Two bars cross in a buried earthing clamp, and this part keeps them apart while giving each a good electrical contact. 100,000 are needed a year, for a very cheap product.

Measured from the part's centre:
- An earth rod of 20 mm presses on one face, at 45° to the part's long axis.
- A wire of 8 to 10 mm, or a strip up to 40 mm wide, presses on the other face, at right angles to the rod.
- Two M10 bolts pass through at 40 mm either side, on the long axis. Their spacing may be 0.5 mm out. A square neck, 10.5 mm nominal and 10.58 mm at most, enters from either face.

The bars press with up to 5.5 kN. The ends are then pinched between two outer plates 101 mm long and 30 mm wide. Both bars are galvanised steel. The installer may fit the part either way round, in gloves. It may weigh 75 g at most.

Since either face may meet either bar, I keep both flat and alike. Each round bar then touches along a diagonal line 42 mm long, and there is no wrong way to fit the part.

The outline follows the outer plates, 101 x 30 mm, so that their ends seat fully. The holes are 11.5 mm square. After about 0.05 mm of zinc on each side they still clear the largest neck by 0.4 mm a side, which covers the spacing error. An 11 mm hole would leave about 0.15 mm.

In 3 mm mild steel S235 the plate weighs 65 g; 4 mm would go over the limit. The holes stop 4.75 mm from the ends, about one and a half thicknesses, which leaves a sound web for the punch.

A die pierces strip of the finished width and crops it to length, so the slugs are the only scrap. Galvanising comes afterwards, covers the cut edges and matches the bars.

The model, in OpenSCAD:

```openscad
// Middle plate. Flat on both faces, so it fits either way round.

$fn = 96;

length = 101;
width = 30;
thickness = 3;
bolt_centres = 80;  // the bolt heads lie flat beside the groove for the rod in one outer plate, and a strip 40 wide passes between the bolts
hole_corner = 1;
middle_hole = 11.5;  // takes up the outer plates' error in hole centres

module bolt_holes(size) {
    for (x = [-bolt_centres / 2, bolt_centres / 2])
        translate([x, 0])
            offset(r = hole_corner)
                square(size - 2 * hole_corner, center = true);
}

linear_extrude(height = thickness)
    difference() {
        square([length, width], center = true);
        bolt_holes(middle_hole);
    }
```
